A servo motor needs a front end that bolts to the machine, carries the shaft's main bearing and keeps water out. Measure from the mounting face, on the axis.

- Machine: 130 j6 pilot, 3.5 mm high; M10 screws on a 165 mm circle at 45°. Nothing else may stand above the face outside the pilot.
- Frame: 142 mm square.
- Motor body: begins 15 mm behind the face, bore 130 mm, M6 threads at (±63, ±39), 4 mm dowel at (65, 28).
- Bearing 35 x 72 x 17, from 7 to 24 mm behind the face, held both ways by its outer ring with a 2.5 mm bore circlip.
- Shaft seal 35 x 52 x 7, its inner side 4 mm behind the face.
- Shaft circlip 35 x 1.5, against the front of the bearing's inner ring. It goes in from the front, before the seal, and needs a 47 mm opening.
- The winding's resin starts 33.5 mm behind the face.
- Bearing load 1.2 kN; IP65; 500 a year.

Pilot, bearing seat and body spigot must share one axis, so this is mainly a turned part. I saw it from square 6061 bar, turn both sides and mill the holes.

The plate is 15 mm thick. That sinks the M6 heads 6.5 mm, just below the mounting face, with 8.5 mm left under them. Behind it an 8 mm spigot enters the body and carries an O-ring groove 1.5 mm deep, which squeezes a 2 mm cord by a quarter.

The bearing sits in an 88 mm boss with 8 mm of wall. A shoulder stops it in front and the circlip behind. The boss ends at 31.5 mm, 2 mm short of the resin. A pocket between boss and spigot and a recess inside the pilot take out metal, and still leave 10 mm of web. The seal presses in from the front, where it can be changed, through a long lead-in. A slightly large 4.1 mm hole slips over the dowel.

CAD program (CadQuery, mm):

```python
"""Front flange."""

import math
import cadquery as cq

CLEARANCE = {3: 3.4, 4: 4.5, 5: 5.5, 6: 6.6}
DRILL_POINT, REAM_STOCK, REAM_ROOM = 140, 0.2, 1
LEAD_IN = 0.5
EDGE_BREAK = 0.3
FRAME = 142
FLANGE_T, FLANGE_R = 15, 12
X_HOUSING = -FLANGE_T
PILOT_D, PILOT_H = 130, 3.5
MOUNT_PCD, MOUNT_HOLE = 165, 11
FACE_RECESS = (68, 118)  # inner and outer diameter
REGISTER, SPIGOT_L, SPIGOT_PLAY = 130, 8, 0.08
GLAND_DEEP = 1.5
GLAND_W = 2.65
GLAND_AT = 2.5
BODY_SCREWS = [(sx * 63, sy * 39) for sx, sy in ((1, 1), (-1, 1), (-1, -1), (1, -1))]
BODY_SCREW = 6
COUNTERBORE = 11
FRONT_SINK = 6.5
FRONT_DOWEL = (65, 28)
DOWEL_SLIP = 4.1
DOWEL_ROOM = 7
FRONT_BEARING = (35, 72, 17)
X_FRONT_BEARING = -7
X_COLLAR = X_FRONT_BEARING - FRONT_BEARING[2]
SEAL = (35, 52, 7)
X_SEAL_SEAT = -4
SEAL_LAND_D, ABUTMENT_D, ABUTMENT_GAP = 48, 62, 1
BORE_CLIP_GROOVE, BORE_CLIP_SLOT, BORE_CLIP_T = 75, 2.65, 2.5  # DIN 472
BOSS_D, X_BOSS = 88, -31.5
FLANGE_POCKET_D, X_FLANGE_POCKET = 116, -10


def turned(points):
    """A solid revolved about Z, from (radius, z) points."""
    return cq.Workplane("XZ").polyline(points).close().revolve(360, (0, 0, 0), (0, 1, 0))


def drill_point(d):
    return d / 2 / math.tan(math.radians(DRILL_POINT / 2))


def reamed_hole(d, deep):
    """A blind dowel hole that runs down from z = 0; its drill goes a little further."""
    core, drilled = d - REAM_STOCK, deep + REAM_ROOM
    return turned([(0, 0), (d / 2, 0), (d / 2, -deep), (core / 2, -deep), (core / 2, -drilled), (0, -drilled - drill_point(core))])


def spigot(z, way):
    """Outline of a spigot with its O-ring groove, from its root at z to its end."""
    r, floor = (REGISTER - SPIGOT_PLAY) / 2, REGISTER / 2 - GLAND_DEEP
    points = [(r, 0), (r, GLAND_AT), (floor, GLAND_AT), (floor, GLAND_AT + GLAND_W), (r, GLAND_AT + GLAND_W), (r, SPIGOT_L - LEAD_IN), (r - LEAD_IN, SPIGOT_L)]
    return [(x, z + way * h) for x, h in points]


def mouth(d, z, way, deep=LEAD_IN, wide=LEAD_IN):
    """The lead-in of a bore that opens at z and runs the given way."""
    return [(d / 2 + wide, z), (d / 2, z + way * deep)]


SEAL_LEAD = (1.5, 0.55)  # 20 degrees, where rubber slides in
X_BORE_CLIP = X_COLLAR - (BORE_CLIP_T + BORE_CLIP_SLOT) / 2  # rear wall of its groove
PILOT = [(PILOT_D / 2 - LEAD_IN, PILOT_H), (PILOT_D / 2, PILOT_H - LEAD_IN), (PILOT_D / 2, 0)]
BOSS = [(BOSS_D / 2, X_HOUSING - SPIGOT_L), (BOSS_D / 2, X_BOSS + LEAD_IN), (BOSS_D / 2 - LEAD_IN, X_BOSS)]
SEAL_BORE = [*mouth(SEAL[1], PILOT_H, -1, *SEAL_LEAD), (SEAL[1] / 2, X_SEAL_SEAT), (SEAL_LAND_D / 2, X_SEAL_SEAT)]
BEARING_BORE = [
    *mouth(FRONT_BEARING[1], X_BOSS, 1), (FRONT_BEARING[1] / 2, X_FRONT_BEARING), (ABUTMENT_D / 2, X_FRONT_BEARING),
    (ABUTMENT_D / 2, X_FRONT_BEARING + ABUTMENT_GAP), (SEAL_LAND_D / 2, X_FRONT_BEARING + ABUTMENT_GAP),
]

clip_groove = cq.Workplane("XY", origin=(0, 0, X_BORE_CLIP)).circle(BORE_CLIP_GROOVE / 2).extrude(BORE_CLIP_SLOT)
# leaves the pilot as a ring
face_recess = cq.Workplane("XY").circle(FACE_RECESS[1] / 2).circle(FACE_RECESS[0] / 2).extrude(PILOT_H)
# between spigot and bearing boss
flange_pocket = (
    cq.Workplane("XY", origin=(0, 0, X_FLANGE_POCKET))
    .circle(FLANGE_POCKET_D / 2)
    .circle(BOSS_D / 2)
    .extrude(X_BOSS)
)
dowel_hole = (
    reamed_hole(DOWEL_SLIP, DOWEL_ROOM)
    .rotate((0, 0, 0), (1, 0, 0), 180)
    .translate((*FRONT_DOWEL, X_HOUSING))
)

flange = (
    cq.Workplane("XY")
    .rect(FRAME, FRAME)
    .extrude(-FLANGE_T)
    .edges("|Z")
    .fillet(FLANGE_R)
    .faces("|Z")
    .edges()
    .chamfer(EDGE_BREAK)
    .union(turned([(0, PILOT_H), *PILOT, (0, 0)]))
    .union(turned([(0, X_HOUSING), *spigot(X_HOUSING, -1), *BOSS, (0, X_BOSS)]))
    .cut(turned([(0, PILOT_H), *SEAL_BORE, *BEARING_BORE[::-1], (0, X_BOSS)]))
    .cut(clip_groove)
    .cut(face_recess)
    .cut(flange_pocket)
)
flange = (
    cq.Workplane("XY")
    .add(flange.val())
    .polarArray(MOUNT_PCD / 2, 45, 360, 4)
    .hole(MOUNT_HOLE)
    .pushPoints(BODY_SCREWS)
    .cboreHole(CLEARANCE[BODY_SCREW], COUNTERBORE, FRONT_SINK)
    .cut(dowel_hole)
)

result = flange
```
